- When a fuse link melts, a small lever (the flipper) must snap round and start pulling the link's tail out of the fuse tube. This part drives it.
- Datum: the flipper's shaft, 6 mm in diameter, lying across; x forward, z up.
- Flipper: a channel 17.6 mm wide inside, with its floor 6.8 mm below the shaft's axis. Armed, the floor slopes 22° down toward the front.
- Fixed wall: upright, 8.5 mm behind the axis, up to z = 16.
- Motion: the flipper turns 71° down and back until it meets the wall's lower edge. There it must still be pressed.
- Link: holds the armed flipper through its tail, on a lever of about 27 mm, and may be pulled with no more than 44 N, for years.
- Arc gas, rain and frost; no grease.
- 20,000 a year.

A torsion spring round the shaft fits inside the channel and needs no other fixing. With the flipper armed, its coil of 1.6 mm wire has a mean diameter of 9 mm. That clears the shaft by 0.7 mm all round, and the floor by 1.5. About eight turns at 1.7 mm pitch take 15.4 mm of the 17.6 available.

With eight turns the rate is about 4.6 N mm per degree. Over 71° its torque falls by 330 N mm, which is 12 N at the link's tail. That leaves room under 44 N for the extra winding that keeps the flipper pressed at the end of its travel.

The same 330 N mm bends the wire with about 820 MPa, before that extra. An extra 20° adds 92 N mm. Armed, the spring then gives about 420 N mm, which is 16 N at the link's tail, and the wire bends with about 1,050 MPa. Hard-drawn 301 of this size has a tensile strength of about 1,750 MPa, so it bears this, and it doesn't rust.

One leg, 20 mm long, lies along the flipper's floor. The other, 14 mm, stands against the wall. Both are straight, so a coiling machine makes the spring in one go. With the flipper armed, they lean just enough to touch their faces.

The program draws the spring in this armed state, already wound up. Coiled to that shape, it wouldn't push the armed flipper at all. It must be coiled with the flipper's leg 91° further down and back than drawn (71° of travel and the extra 20°), which makes 7.9 turns of 9.3 mm mean diameter. At fitting it is wound up by the 20° with the flipper at the end of its travel.

CAD program (CadQuery, mm):

```python
"""Flipper spring, drawn wound up as it sits with the flipper armed. This is not the free shape to coil."""

from math import asin, atan2, cos, degrees, hypot, radians, sin
import cadquery as cq

ANVIL = (-8.5, -8)
FLIPPER_T = 1.2
FLIPPER_DROP = 8
FLIPPER_SLOPE = 22
TORSION_WIRE, TORSION_R, TORSION_TURNS, TORSION_PITCH, TORSION_LEGS = 1.6, 4.5, 8, 1.7, (20, 14)


def polar(start, length, angle):
    return start[0] + length * cos(radians(angle)), start[1] + length * sin(radians(angle))


def leg_lean(length, face):
    """How far a leg of the torsion spring leans to touch a face at that distance from the shaft."""
    return degrees(asin((face - TORSION_WIRE / 2) / hypot(length, TORSION_R)) - atan2(TORSION_R, length))


LEG_ANGLES = (-FLIPPER_SLOPE - leg_lean(TORSION_LEGS[0], FLIPPER_DROP - FLIPPER_T), 90 + leg_lean(TORSION_LEGS[1], -ANVIL[0]))
TORSION_WRAP = 360 * TORSION_TURNS + 180 + LEG_ANGLES[0] - LEG_ANGLES[1]


def torsion_legs():
    """Tip and root of the leg on the flipper, then of the leg on the anvil."""
    half, legs = TORSION_PITCH * TORSION_WRAP / 720, []
    for length, angle, side in zip(TORSION_LEGS, LEG_ANGLES, (-1, 1)):
        start = polar((0, 0), TORSION_R, angle + 90 * side)
        legs.append([cq.Vector(x, side * half, z) for x, z in (polar(start, length, angle), start)])
    return legs


(tip, start), (_, end) = torsion_legs()
axis = cq.Plane(origin=(0, start.y, 0), xDir=(start.x, 0, start.z), normal=(0, 1, 0))
coil = cq.Wire.makeHelix(TORSION_PITCH, end.y - start.y, TORSION_R).moved(axis.location)
spring = (
    cq.Workplane(cq.Plane(origin=start, normal=start - tip))
    .circle(TORSION_WIRE / 2)
    .sweep(coil, isFrenet=True)
)
faces = [spring.faces("%PLANE").faces(side).val() for side in ("<Y", ">Y")]
for face, length in zip(faces, TORSION_LEGS):
    leg = cq.Solid.extrudeLinear(face, face.normalAt() * length)
    spring = spring.union(cq.Workplane(obj=leg))

result = spring
```
